On each side of a sledge, two roller blocks guide a large curved C. Staff must not be able to reach the rollers, and the blocks should disappear from view.

Datum: the C's centre of curvature and its mid-plane. The C's flank runs past 100 mm from the mid-plane. The blocks sit 8 degrees either side of the sledge's middle. They reach in to radius 946, stand up to 150 mm from the mid-plane, and at radius 1,040 end 189 mm from the sledge's middle. Their flanges begin at radius 1,022, have their tops at 160 mm, and each holds an M4 thread at radius 1,031.

Room: the sledge's frame begins at radius 1,040 and is 404 mm long. An X-ray head sweeps past inside radius 930. At radius 1,025 a pod's edge hangs 171 mm from the mid-plane. Disinfectant, and the odd knock. 600 a year, both sides alike.

Six hundred equal shells a year pay for a mould, so this is injection-moulded ABS, 3 mm thick and painted.

The shell is open on two sides: toward the C, where its rim stops 2 mm short of the moving flank, and toward the sledge's frame. Its inner wall follows radius 936. That leaves 6 mm to the passing head and about 7 mm to the blocks behind it. The ends lie 195 mm from the middle, past the blocks but within the frame's length.

Toward the frame the top rises to a tongue, which lies on the block flanges at 160 mm and ends at 163 mm. Two M4 button screws hold it there, and their heads still pass under the pod's edge.

The outer corner toward the patient is rounded to 22 mm. The edges round both ends are rounded to 4 mm outside and 1 mm inside, which keeps the wall at 3 mm. Left sharp, they would catch gloves and wear through their paint outside, and inside a knock could start a crack. The blocks end about 2 mm short of the end walls, so the inner rounding clears them. The slight crease where the top meets the tongue is eased to 40 mm, so that the rounding runs on across it. Walls have 0.75 degrees of draft, away from the mid-plane. The shape is symmetrical about the sledge's middle, so one mould serves both sides.

The part in CadQuery (millimetres):

```python
"""Sledge cover."""

import math
import cadquery as cq

MOULD_WALL = 3
MOULD_DRAFT = 0.75
CLEARANCE = {3: 3.4, 4: 4.5, 5: 5.5, 6: 6.6, 8: 9, 10: 11, 12: 13.5, 16: 17.5}
BLOCK_ANGLE = 8
C_BLOCK_FLANGE = (1092, 25)
SLEDGE_HALF = 135
SLEDGE_COVER_R, SLEDGE_COVER_Y, SLEDGE_COVER_HALF = (936, 1020, 1038), (102, 154, SLEDGE_HALF + C_BLOCK_FLANGE[1] + MOULD_WALL), 195
SLEDGE_COVER_EDGE, SLEDGE_COVER_CREASE = 4, 40  # outer radii: round both ends, and where the top meets the tongue
SIDES = (-1, 1)


def lean(height):
    """How far a moulded wall of that height leans in."""
    return height * math.tan(math.radians(MOULD_DRAFT))


def sledge_cover_body(wall):
    """Hides the C's rollers, and rises to a tongue that is screwed down under the pod; the room inside is open toward the sledge."""
    (r0, r1, r2), (y0, y1, y2) = SLEDGE_COVER_R, SLEDGE_COVER_Y
    crease = (r1, y2 - wall)
    shoulder = (r0 + wall + lean(y1 - y0), y1 - 0.9 * wall)
    section = (
        cq.Sketch()
        .polygon([(r0 + wall, y0), (r2 - 1 + wall, y0), (r2 + wall, y2 - wall), crease, shoulder, (r0 + wall, y0)])
        .vertices(cq.selectors.NearestToPointSelector((*crease, 0)))
        .fillet(SLEDGE_COVER_CREASE - wall)
        .reset()
        .vertices(cq.selectors.NearestToPointSelector((*shoulder, 0)))
        .fillet(22 - wall)
        .reset()
    )
    bow = (
        cq.Workplane(cq.Plane((0, 0, 0), (-1, 0, 0), (0, 0, -1)))
        .placeSketch(section)
        .revolve(28, (0, 0, 0), (0, 1, 0))
        .rotate((0, 0, 0), (0, 1, 0), -14)
    )

    half = SLEDGE_COVER_HALF - wall + lean(10)  # the ends are drawn from 10 below the rim, so that their rounding runs out cleanly
    bottom, top = y0 - 10, 250
    half_top = half - lean(top - bottom)
    ends = (
        cq.Workplane("YZ", origin=(-1100, 0, 0))
        .polyline([(bottom, -half), (top, -half_top), (top, half_top), (bottom, half)])
        .close()
        .extrude(200)
    )

    # Round each end, but not along the rim or the edge toward the sledge
    return (
        bow.intersect(ends)
        .faces("<Z or >Z")
        .edges()
        .filter(lambda e: e.Center().x > 22 - r2 and e.Center().y > y0 + 1)
        .fillet(SLEDGE_COVER_EDGE - wall)
    )


# Clearance holes for the M4 button screws
bolt_r, bolt_angle = SLEDGE_COVER_R[2] - 7, math.radians(BLOCK_ANGLE)
bolts = [(s * bolt_r * math.sin(bolt_angle), -bolt_r * math.cos(bolt_angle)) for s in SIDES]

result = (
    sledge_cover_body(0)
    .cut(sledge_cover_body(MOULD_WALL))
    .copyWorkplane(cq.Workplane("ZX", origin=(0, SLEDGE_COVER_Y[2], 0)))
    .pushPoints(bolts)
    .hole(CLEARANCE[4])
)
```
